- A removable plate that closes the cable window in the side of a drive's housing. Customers fit no gland, one or two, size M12 × 1.5, with nuts inside.
- Datum: the middle of the window's sill.
- Window: 43 wide at the sill, 24 high, lower corners R2.5, sides opening upwards by 0.5 degrees.
- Groove round sill and sides: 2.5 deep, 2.1 wide at its foot, widening in thickness by 0.5 degrees a face. Its side floors flare by 4 degrees. It is open at the top, where a lid with a foam gasket presses down.
- A 2 mm square foam cord, stuck on the plate's three edges, seals on the groove's floor and needs about a third of squeeze all round, even if the plate sits to one side.
- Splash-proof to IP54 while unused. Opened with hand tools only.
- Two in each drive, so 20,000 a year.

The plate must be tight when blank, yet open by hand for a gland. Zinc is die-cast, since it fills thin webs and comes out finished at this volume.

The plate is 1.8 thick at its foot and thickens upwards with the groove, with 0.15 of play on each face. Its lower edge stops 1.3 short of the groove's floor, which presses the 2 mm cord by 35%. At the sides the flare alone would make the gap 1.39, so each side edge stands 0.1 further out; the gap is 1.29, and the squeeze about 35%. A rim on the back, 1.5 wide and 1.4 high, stands in the window with 0.1 of play, paint included; its die is trimmed to suit on the first painted castings. It stops the plate before a sideways shift can unload the cord: the gaps are then 1.19 and 1.39, and the squeeze 40 and 31%. With 0.2 of play and without the extra 0.1 on the edges, the gap on one side would open to 1.59, and the squeeze there would fall to 20%, well short of a third.

Two knock-outs for M12 glands lie 20 apart, 13 above the sill. A groove in the back, 12.3 across, leaves a 0.65 web round each, so the outside stays plain. The break-out force, and how cleanly the web snaps, still have to be tried on castings. A closed pocket in the outside, 4.4 wide, 1.4 high and 1 deep, is there for a screwdriver to lift the plate by. Its middle lies 2 below the top edge, so that the blade can push up under a roof 1.3 thick; a nick that is open at the top would give no hold.

The model, in build123d:

```python
"""Side insert. Plain outside, which faces -y. The user breaks out a disc for each cable's gland."""

import math
from build123d import *

CORE_DRAFT = 2
TOP_Z = 85.6
DRAFT = 0.5
WINDOW_L = 43
SILL_Z = 61.6
WINDOW_R = 2.5
SLOT_W = 2.1
SLOT_DEPTH = 2.5
SLOT_FLARE = 4
CORD_GAP = 1.3
EDGE_OUT = 0.1  # the side edges stand this much further out, to make up for the flare
INSERT_PLAY = 0.15
STOP_PLAY, STOP_W, STOP_H = 0.1, 1.5, 1.4  # a rim on the insert's back stands in the window, and stops it before the cord is unloaded; the play includes the paint
KNOCKOUT_D, KNOCKOUT_AT, KNOCKOUT_GROOVE, KNOCKOUT_WEB = 12.3, (10, 13), 1.6, 0.65  # two in each insert, for M12 x 1.5 cable glands (EN 62444) and their nuts
POCKET_X, POCKET_W, POCKET_H, POCKET_R = -3, 4.4, 1.4, 0.3
POCKET_DEPTH, POCKET_DROP = 1, 2  # its middle lies below the top edge, which leaves a roof for the screwdriver


def lean(length, degrees):
    return length * math.tan(math.radians(degrees))


def turned(*points):
    """A body of revolution about z through (radius, z) points."""
    with BuildPart() as body:
        with BuildSketch(Plane.XZ):
            Polygon(*points, align=None)
        revolve(axis=Axis.Z)
    return body.part


def window_outline(grow=0.0, top=TOP_Z, flare=DRAFT, out=0.0):
    """The side window, (x, z) from the middle of its sill; it widens upward."""
    half, high = WINDOW_L / 2 + grow + out, top - SILL_Z
    with BuildSketch() as outline:
        Polygon((-half, -grow), (half, -grow), (half + lean(high + grow, flare), high), (-half - lean(high + grow, flare), high), align=None)
        fillet(outline.vertices().group_by(Axis.Y)[0], WINDOW_R + grow)
    return outline.sketch


def wedge(grow, thickness, top, out=0.0):
    """The groove's outline as a plate that thickens upward by the draft; its origin is the middle of the sill."""
    foot, high = thickness / 2, top - SILL_Z
    head = foot + lean(high + SLOT_DEPTH, DRAFT)
    with BuildPart() as plate:
        with BuildSketch(Plane.XZ):
            add(window_outline(grow, top, SLOT_FLARE, out))
        extrude(amount=thickness, both=True)
        with BuildSketch(Plane.YZ):
            Polygon((-foot, -SLOT_DEPTH), (foot, -SLOT_DEPTH), (head, high), (-head, high), align=None)
        extrude(amount=WINDOW_L, both=True, mode=Mode.INTERSECT)
    return plate.part


top, back = TOP_Z - SILL_Z, SLOT_W / 2 - INSERT_PLAY
floor, r = KNOCKOUT_WEB - back - lean(KNOCKOUT_AT[1] + SLOT_DEPTH, DRAFT), KNOCKOUT_D / 2
with BuildPart() as plate:
    add(wedge(SLOT_DEPTH - CORD_GAP, 2 * back, TOP_Z, EDGE_OUT))
    with BuildSketch(Plane.XZ.offset(-back)):  # the stop rim
        add(window_outline(-STOP_PLAY))
        add(window_outline(-STOP_PLAY - STOP_W), mode=Mode.SUBTRACT)
    extrude(amount=-STOP_H, taper=CORE_DRAFT)
    with Locations(*[Location((side * KNOCKOUT_AT[0], floor, KNOCKOUT_AT[1]), (-90, 0, 0)) for side in (-1, 1)]):  # grooves round the discs
        add(turned((r, 0), (r + 0.2, SLOT_W), (r - KNOCKOUT_GROOVE - 0.6, SLOT_W), (r - KNOCKOUT_GROOVE + 0.6, 0)), mode=Mode.SUBTRACT)
    with BuildSketch(Plane.XZ.offset(back + lean(top + SLOT_DEPTH, DRAFT))):  # a pocket to lift it by
        with Locations((POCKET_X, top - POCKET_DROP)):
            RectangleRounded(POCKET_W, POCKET_H, POCKET_R)
    extrude(amount=-POCKET_DEPTH, taper=CORE_DRAFT, mode=Mode.SUBTRACT)

result = plate.part
```
